- Job: carry the flux of a 50 VA control transformer. Its primary has 1,064 turns on 230 V, 50 Hz.
- Datum: the flat joint with the yoke, on the coil's centre line. The yoke is 78 mm wide, 13 mm high and 30 mm deep, and closes the core from below.
- Coil former: its bore is 26.4 mm wide and 30.4 mm deep at the narrowest. It stands from 0.4 to 39 mm above the joint, and its flanges are 51.4 mm wide.
- Two mounting feet grip the core across its 30 mm depth. Two of their M4 screws pass through this part, 65 mm apart and 45.5 mm above the joint.
- It works in a closed cabinet in rooms of up to 40 °C.
- 600 a year.

The core must carry alternating flux with little loss, so it is a stack of 60 stamped sheets of 0.5 mm M400-50A, interlocked in the tool. A solid block would heat up with eddy currents.

The tongue is 26 x 30 mm, which leaves 0.2 mm a side in the former. Flux density is 230 / (4.44 x 50 x 1,064 x 0.00078 m²) = 1.25 T, short of saturation. Each outer leg and the back carry half the flux, so they are 13 mm wide.

The two windows are 13 x 39 mm. Two sheets stamped tip to tip therefore free two pieces of 78 x 13 mm, which are the yoke's sheets, so the windows are not scrap.

The 4.5 mm screw holes sit in the outer corners. From the window's corner past the hole to the nearest edge, 11.2 mm of steel remains. Flux density there rises to 1.25 x 13 / 11.2 = 1.45 T, still short of saturation.

The part in CadQuery (millimetres):

```python
"""E stack. The origin is on the coil's centre line, 15 mm below the joint with the yoke; x runs through the stack's depth, y across its width, and z up from the yoke."""

import cadquery as cq

CORE = 78
STACK = 30
CORE_LIFT = 2
LIMB = CORE / 6
CORE_HOLES = [(y * (CORE - LIMB) / 2, CORE_LIFT + z * LIMB) for y in (-1, 1) for z in (0.5, 4.5)]

core = (
    cq.Workplane("YZ")
    .center(0, CORE_LIFT + 3 * LIMB)
    .rect(CORE, 4 * LIMB)
    .extrude(STACK / 2, both=True)
)

windows = (
    cq.Workplane("YZ")
    .pushPoints([(s * 1.5 * LIMB, CORE_LIFT + 2.5 * LIMB) for s in (-1, 1)])
    .rect(LIMB, 3 * LIMB)
    .extrude(STACK, both=True)
)

holes = (
    cq.Workplane("YZ")
    .pushPoints(CORE_HOLES)
    .circle(4.5 / 2)
    .extrude(STACK, both=True)
)

result = core.cut(windows).cut(holes)
```
